The two halves of a drone's fuselage butt together along the belly, edge to edge, in the plane x = 0. The butt joint alone is only as wide as the 1.4 mm wall. Back it up from inside over the stretch between two bulkheads.

Positions in mm, y aft and z up:
- bulkhead faces at y 227.5 and y 390.5
- the belly's outer surface on the centreline runs through z 8 at y 220, z 24 at y 330 and z 68 at y 440
- across, the belly is rounded, more tightly toward the tail

A side gust on the fin twists the tail with about 2 N m, which puts some 0.1 N/mm of shear along the seam. Rough handling tries to peel it open. The inside stays dry. Needed: 200 a year.

What the seam lacks is bonding area, so I lay a strip across it that is glued to both halves. It has to follow a belly that climbs and tightens at once. A flat strip would bridge the hollow and touch only at its edges, so it is sintered in PA12 to the fuselage's own inner curve.

It is 24 mm wide, which gives each half 12 mm of lap in place of a 1.4 mm edge. The shear of 0.1 N/mm then comes to less than 0.01 MPa in the adhesive; the width serves against peeling.

It is 1 mm thick, thin enough to give a little with the skin. Its outer face stays 0.15 mm off the skin for the adhesive.

It runs from y 227.6 to 390.4, which leaves 0.1 mm at each bulkhead.

CAD program (FreeCAD, mm):

```python
"""Rear keel strip."""

import FreeCAD as App
import Part
from FreeCAD import Vector
from math import copysign, cos, pi, radians, sin, tan

PLY = 3  # birch plywood of frames and ribs
BOND = 0.1  # line of adhesive between flat faces: epoxy on wood and carbon, methacrylate on ASA
SKIN_BOND = 0.15  # and on a formed skin
SEAM_STRIP = (24, 1)
POD_ROWS = [(-374, 6, 71, 83, 2), (-362, 20, 65, 96, 2.1), (-341, 39, 56, 117, 2.2), (-305, 60, 44, 143, 2.5), (-250, 75, 32, 165, 2.9),
            (-150, 81, 17, 178, 3.2), (-30, 84, 8, 185, 3.3), (100, 84, 6, 187, 3.3), (220, 79, 8, 186, 3.3), (330, 68, 24, 182, 3),
            (440, 44, 68, 176, 2.6), (490, 29, 99, 169, 2.3), (528, 17, 126, 160, 2)]
POD_WALL = 1.4
POD_DRAFT = 2.5
POD_WAIST = 115  # the strip is cut from what lies below this height, which leaves out the back
PAYLOAD_FRAME_Y = 226
TAIL_FRAME_Y = 392


def wider(limits, by):
    return limits[0] - by, limits[1] + by


def pod_points(y, half, low, high, fullness):
    """The left half of the pod's outline at y, in even steps; back and belly fall away from the seam by the draft."""
    middle, tall = (low + high) / 2, (high - low) / 2
    lean = half * tan(radians(POD_DRAFT))
    fine = []
    for k in range(401):
        out = sin(k * pi / 400) ** (2 / fullness) if 0 < k < 400 else 0
        fine.append(Vector(half * out, y, middle + (tall - lean * out) * copysign(abs(cos(k * pi / 400)) ** (2 / fullness), 200 - k)))
    run = [0]
    for a, b in zip(fine, fine[1:]):
        run.append(run[-1] + (b - a).Length)
    points = [fine[0]]
    for k in range(1, 14):
        s = run[-1] * k / 14
        i = max(j for j in range(400) if run[j] <= s)
        points.append(fine[i] + (fine[i + 1] - fine[i]) * ((s - run[i]) / (run[i + 1] - run[i])))
    return points + [fine[-1]]


def spline(points, start, end):
    """A cubic spline through the points, one unit of parameter apart, with the given derivatives at its ends."""
    last = len(points) - 1
    poles = [points[0], points[0] + start * (1 / 3), *points[1:-1], points[-1] - end * (1 / 3), points[-1]]
    # each point is a weighted mean of three poles; the sweeps converge on the poles
    for _ in range(60):
        for k in range(1, last):
            before = 1 / 4 if k == 1 else 1 / 6
            after = 1 / 4 if k == last - 1 else 1 / 6
            poles[k + 1] = (points[k] - poles[k] * before - poles[k + 2] * after) * (1 / (1 - before - after))
    curve = Part.BSplineCurve()
    curve.buildFromPolesMultsKnots(poles, [4] + [1] * (last - 1) + [4], [float(k) for k in range(last + 1)], False, 3)
    return curve.toShape()


def pod_section(points):
    step, fall = (points[1] - points[0]).Length, -tan(radians(POD_DRAFT))
    start, end = [Vector(way, 0, fall).normalize() * step for way in (1, -1)]
    return Part.Wire([spline(points, start, end), Part.LineSegment(points[-1], points[0]).toShape()])


def largest_face(solid):
    return max(solid.Faces, key=lambda face: face.Area)


def pod_hull(wall):
    """The left half of the pod, wall inside the outer face."""
    rows = [pod_points(*row) for row in POD_ROWS]
    if wall:
        outer = largest_face(pod_hull(0))
        for row in rows:
            for k, point in enumerate(row):
                out = outer.normalAt(*outer.Surface.parameter(point))
                across = Vector(out.x * (0 < k < len(row) - 1), 0, out.z)
                row[k] = point - across * (wall / across.Length**2)
    return Part.makeLoft([pod_section(row) for row in rows], True, False, False, 8)


def behind_seam(ys, zs, width=SEAM_STRIP[0]):
    """Both halves of a strip that laps the two shells from inside, between two values of Y and of Z."""
    half = Part.makeBox(width / 2, ys[1] - ys[0], zs[1] - zs[0], Vector(0, ys[0], zs[0]))
    kept = half.common(pod_hull(POD_WALL + SKIN_BOND)).cut(pod_hull(POD_WALL + SKIN_BOND + SEAM_STRIP[1]))
    return [kept, kept.mirror(Vector(0, 0, 0), Vector(1, 0, 0))]


frames = (PAYLOAD_FRAME_Y, TAIL_FRAME_Y)

left, right = behind_seam(wider(frames, -PLY / 2 - BOND), (0, POD_WAIST))

result = left.fuse(right).removeSplitter()
Part.show(result)
```
